- Holds the light sensor that notices a person in an air shower's passage. It sits behind the passage wall, which is 1 mm stainless 304.
- Datum: the wall's back face and the centre of its viewing slot, 12 wide and 30 high.
- The sensor is 15.6 wide, 48.5 high and 42 deep. Its lens faces the slot, centred on it and touching the wall's back.
- Two M4 screws pass sideways through the sensor, 34 behind the wall and 18.5 above and below centre. The fitter works one-handed from an opening below and can't hold a nut.
- Room: from 60 below centre to 56 above; 128 deep.
- Load: the 61 g sensor, and a hand on its plug, say 10 N. It should keep its aim.
- Nothing may show in the passage.
- Dry indoor air. 300 a year.

For a 61 g sensor a plain angle is enough, as long as it holds the lens square to the slot and lets one hand do the fitting.

It is laser-cut from 1.5 mm stainless 304 with one bend, 56 high. The short leg, 20, is welded to the wall's back, so no screw head shows in the passage; 304 on 304 welds without trouble, but the heat marks the far side of a 1 mm wall, so the passage face is brushed over afterwards. The long leg stands 45 into the cabinet, 3 more than the sensor's depth, and the sensor's side lies flat against it. That face sits 7.8 from the slot's centre, half the sensor's width, which centres the lens.

Two 5.4 holes, 37 apart and 34 from the wall, take M4 clinch nuts of hardened stainless; softer ones don't bite into 304 and would spin. The fitter only has to turn the screws.

With 10 N at its end the long leg bends 10 x 45³ / (3 x 193,000 x 15.75) = 0.1 mm, so pushing the plug in doesn't spoil the aim.

The part in OpenSCAD (millimetres):

```openscad
// Sensor bracket. x = 0 is the wall's back, and y runs up from the height of the slot's centre.
// z runs sideways from the face that the sensor lies on; the slot's centre is at z = 7.8.

$fn = 96;

STOUT = 1.5;
CLINCH_HOLE_4 = 5.4;
SENSOR_D = 42;
SENSOR_HOLES = [[-34, -18.5], [-34, 18.5]];

function arc(centre, r, from, to) =
    let (n = ceil(abs(to - from) * $fn / 360))
    [for (i = [0:n]) let (a = from + (to - from) * i / n) centre + r * [cos(a), sin(a)]];

// Section of bent sheet: the outer faces meet at the origin, one leg runs down and one along -x, the inside radius is t.
module folded(down, along, t) {
    bend = [-2 * t, -2 * t];
    polygon(concat(
        [[-t, -down], [0, -down]],
        arc(bend, 2 * t, 0, 90),
        [[-along, 0], [-along, -t]],
        arc(bend, t, 90, 0)
    ));
}

// Round holes through the sheet that lies at z = 0.
module pierce(points, d, reach = 5) {
    for (p = points)
        translate(p)
            cylinder(d = d, h = 2 * reach, center = true);
}

difference() {
    rotate([90, 0, 0])
        linear_extrude(height = 2 * 28, center = true)
            folded(20, SENSOR_D + 3, STOUT);
    pierce(SENSOR_HOLES, CLINCH_HOLE_4);
}
```
